The turntable of a dental scanner needs a shaft between its platter and its belt wheel. Heights are from the upper face of the upper bearing, in mm.

- Two 6804 bearings (20 x 32 x 7) fill 0 to -7 and -14 to -21. Only the inner ring, up to 23.8 across, may be touched. A loose spacer of 20 mm bore fills -7 to -14 between the inner rings. The second bearing slides on from below.
- Platter: rests at +6 on a face with a 27 mm recess 1.5 deep; three M3 screws on a 14 circle.
- The housing's mouth, 29 across, reaches +1.5.
- Below the bearings come a ring, a sheet flag and a pulley, all of 20 mm bore, stacked down to -28.5. A cap with a central M3 screw clamps the stack.
- An M3 set screw in the pulley drives the shaft with 0.48 N m; the flag must keep its angle.
- Load: 1.5 kg, its centre 128 above the bearings' middle, tilted up to 85 degrees. Damp plaster dust.
- 1,500 a year.

Tilted to 85 degrees, the load bends the shaft with 14.7 N x 0.128 m x sin 85 = 1.9 N m. On a solid 20 mm section that is about 2.4 MPa, so the bearings set the diameter and strength doesn't. I use 303 stainless: it turns well and stands damp plaster without plating.

Journal, shoulder and head are turned in one chucking, so the platter runs true. The journal is 19.99, which lets the second bearing slide on. A 23.5 mm shoulder, 1 mm high, touches only the inner ring; above it the head grows to 26.98 to centre the platter, and turns 1 mm clear of the housing's mouth.

A flat 9 mm from the axis gives the set screw its seat and clocks the flag. It stops 1 mm short of the bearing. The shaft ends 0.3 mm inside the stack, so the cap presses on the pulley and not on the shaft. The threads at both ends are blind.

The model, in build123d:

```python
"""Spindle, upright along z. The upper face of the upper bearing, the brief's zero, lies at z = 96."""

import math
from build123d import *

PITCH = {2: 0.4, 2.5: 0.45, 3: 0.5, 4: 0.7, 5: 0.8, 6: 1, 8: 1.25}
JOURNAL_SLIP = 0.01
LEAD_IN = 0.5


def polar(radius, angle, centre=(0, 0)):
    return (centre[0] + radius * math.cos(math.radians(angle)), centre[1] + radius * math.sin(math.radians(angle)))


def circle_of(radius, count, start=0, centre=(0, 0)):
    return [polar(radius, start + 360 * k / count, centre) for k in range(count)]


SWING_BEARING = (20, 37, 9)  # 6904
LIP = 1.5
RING_T, RING_D = 2, 23.5
SHAFT_FLAT = 9
DECK_WEB = 73.5
TABLE_BEARING = (20, 32, 7)  # 6804
TABLE_SPAN = 14
TABLE_END = DECK_WEB + LIP
TABLE_SEAT = TABLE_END + TABLE_SPAN + TABLE_BEARING[2]
TABLE_FLAG_T = 0.76
TABLE_PULLEY_W = 7
TABLE_PULLEY_Z = TABLE_END - RING_T - TABLE_FLAG_T
CAP_SUNK = 2.3
SPINDLE_TOP, SPINDLE_HEAD_D, SPINDLE_BOLT_R = 102, 27, 7
DOWN = (Align.CENTER, Align.CENTER, Align.MAX)


def block(x0, x1, y0, y1, z0, z1):
    return Solid.make_box(x1 - x0, y1 - y0, z1 - z0, Plane((x0, y0, z0)))


def at_height(z, points):
    return [(*p[:2], z) for p in points]


def drill_depth(d, thread):
    return thread + 3 * PITCH[d]


def tapped(d, thread):
    """A blind thread, with the tap drill's hole beyond it."""
    Cylinder(d / 2, thread, align=DOWN, mode=Mode.SUBTRACT)
    Cylinder(round(d - PITCH[d], 1) / 2, drill_depth(d, thread), align=DOWN, mode=Mode.SUBTRACT)


def turned(*profile):
    """A solid of revolution about z through (radius, z)."""
    with BuildSketch(Plane.XZ) as section:
        Polygon(*profile, align=None)
    revolve(section.sketch, Axis.Z)


JOURNAL = SWING_BEARING[0] / 2
JOURNAL_R = JOURNAL - JOURNAL_SLIP / 2
CAP_TOP = TABLE_PULLEY_Z - TABLE_PULLEY_W + CAP_SUNK
SPINDLE_END, SPINDLE_THREAD, PLATTER_THREAD, SPINDLE_FLAT_TO = CAP_TOP + 0.3, 7, 6, TABLE_END - 1
SPINDLE_BOLTS = circle_of(SPINDLE_BOLT_R, 3, 30)


def spindle_profile():
    r = SPINDLE_HEAD_D / 2 - 0.01
    return [
        (0, SPINDLE_END), (JOURNAL_R - LEAD_IN, SPINDLE_END), (JOURNAL_R, SPINDLE_END + LEAD_IN), (JOURNAL_R, TABLE_SEAT), (RING_D / 2, TABLE_SEAT), (RING_D / 2, TABLE_SEAT + 1),
        (r, TABLE_SEAT + 1), (r, SPINDLE_TOP - LEAD_IN), (r - LEAD_IN, SPINDLE_TOP), (0, SPINDLE_TOP),
    ]


with BuildPart() as spindle:
    turned(*spindle_profile())
    add(block(SHAFT_FLAT, 20, -10, 10, SPINDLE_END, SPINDLE_FLAT_TO), mode=Mode.SUBTRACT)
    with Locations(*at_height(SPINDLE_TOP, SPINDLE_BOLTS)):
        tapped(3, PLATTER_THREAD)
    with Locations(Location((0, 0, SPINDLE_END), (180, 0, 0))):
        tapped(3, SPINDLE_THREAD)

result = spindle.part
```
